- Carries a tool holder on a robot's flange. Its weight counts against the payload.
- Datum: the flange's front face, forward positive.
- Flange: 63 mm across and 12 mm thick at the rim, four M6 threads on a 50 mm circle, a 6 mm dowel 25 mm from the axis.
- Behind it, from −13 to −34 mm, is the reducer's 70 mm nose, whose seal faces forward. Behind −34 mm the case is 88 mm across. On its front, on an 80 mm circle, stand the heads of eight M4 screws, 7 mm across and forward to −30 mm; they don't turn with the flange.
- Holder: a flat-backed block, held by two M8 screws 70 mm apart that come from the front, and located by two 6 mm dowels 42 mm apart.
- Load: 39.2 N m of bending; twist up to 73 N m at peak.
- Grinding dust, and knocks against fixtures.
- 1,500 a year, one for each robot.

Two M8 screws 70 mm apart need a face wider than the flange, so the adapter is 90 mm across. In 6061-T6 it weighs about 0.7 kg; steel would be three times that.

The front part is 34 mm thick. The M6 heads sit 7 mm below its face, under the holder, and the M8 threads stay blind. Four M6 screws carry the 73 N m by friction at 73 / (4 × 0.025 × 0.15) = 4.9 kN each. A 24 mm bore takes weight out of the middle.

The flange's rim centres the adapter in a 63 mm seat, 6 mm deep, and the flange's dowel enters a slot that only sets the angle. Seat and slot are cut in the same set-up. Behind the seat a skirt runs back to −27 mm, 2 mm clear of the nose, and shields the seal from dust and knocks. It stops 7 mm short of the case, and 3 mm short of the screw heads on it. The piece is turned, drilled from both ends and anodised.

The part in OpenSCAD (millimetres):

```openscad
/* Tool adapter. */

$fn = 96;
eps = 0.01;

DRILL_POINT = 140;
DOWEL_SLOT = 0.5;  // a piece is centred by its pilot or by one dowel, and clocked by a dowel in a slot of its width, so that their distance may scatter
J6_NOSE = 70;
ADAPTER_LENGTH = 34;

// Turned piece
start = -27;
outside = 90;
recess = J6_NOSE + 4;
recess_end = -6;
pilot_bore = 63;
bore = 24;
edge = 0.5;

// M6 cap screws that hold the adapter
adapter_circle = 50;
adapter_grip = 21;
adapter_sink = 14;  // height of the counterbore over the head's seat
adapter_clearance = 6.6;
adapter_counterbore = 11;

// M8 cap screws that hold the tool holder
holder_circle = 70;
holder_d = 8;
holder_pitch = 1.25;
holder_length = 55;
holder_grip = 42;

// Dowels stand half in each piece
dowel_d = 6;
dowel_length = 14;
flange_dowel_y = 25;
holder_dowel_circle = 42;
deep = dowel_length / 2 + 0.5;


function drill_tip(d, point = DRILL_POINT) = d / 2 / tan(point / 2);

// Revolves a closed run of (diameter, z) about the z axis.
module spin(points) {
    rotate_extrude()
        polygon([for (p = points) [p[0] / 2, p[1]]]);
}

module ring(circle, angles) {
    for (a = angles)
        rotate([0, 0, a])
            translate([circle / 2, 0, 0])
                children();
}

// A round piece along z, with a lead-in at every outer corner.
module turned() {
    spin([
        [outside - 2 * edge, start],
        [outside, start + edge],
        [outside, ADAPTER_LENGTH - edge],
        [outside - 2 * edge, ADAPTER_LENGTH],
        [bore + 2 * edge, ADAPTER_LENGTH],
        [bore, ADAPTER_LENGTH - edge],
        [bore, edge],
        [bore + 2 * edge, 0],
        [pilot_bore, 0],
        [pilot_bore, recess_end + edge],
        [pilot_bore + 2 * edge, recess_end],
        [recess, recess_end],
        [recess, start + edge],
        [recess + 2 * edge, start]
    ], $fn = 192);
}

module cleared(clearance, counterbore, grip, sink) {
    translate([0, 0, -0.5])
        cylinder(d = clearance, h = grip + 1);
    translate([0, 0, grip])
        cylinder(d = counterbore, h = sink);
}

module tapped(d, pitch, length, grip) {
    thread = ceil(length - grip + 2 * pitch);
    drilled = ceil(thread + 2.5 * pitch);
    core = round(10 * (d - pitch)) / 10;
    spin([
        [0, eps], [d, eps], [d, -thread], [core, -thread],
        [core, -drilled], [0, -drilled - drill_tip(core)]
    ]);
}

// Blind dowel hole, down from the joint face.
module reamed(d) {
    pilot = d - 0.2;
    spin([
        [0, eps], [d, eps], [d, -deep], [pilot, -deep],
        [pilot, -deep - 1], [0, -deep - 1 - drill_tip(pilot)]
    ]);
}

// Blind dowel slot along y, up from the joint face.
module dowel_slot(d) {
    translate([0, 0, -eps])
        linear_extrude(deep + eps)
            hull()
                for (y = [-DOWEL_SLOT, DOWEL_SLOT])
                    translate([0, y])
                        circle(d = d);
}


difference() {
    turned();

    ring(adapter_circle, [45, 135, 225, 315])
        cleared(adapter_clearance, adapter_counterbore, adapter_grip, adapter_sink + 1);

    translate([0, 0, ADAPTER_LENGTH])
        ring(holder_circle, [0, 180])
            tapped(holder_d, holder_pitch, holder_length, holder_grip);

    translate([0, flange_dowel_y, 0])
        dowel_slot(dowel_d);

    translate([0, 0, ADAPTER_LENGTH])
        ring(holder_dowel_circle, [0, 180])
            reamed(dowel_d);
}
```
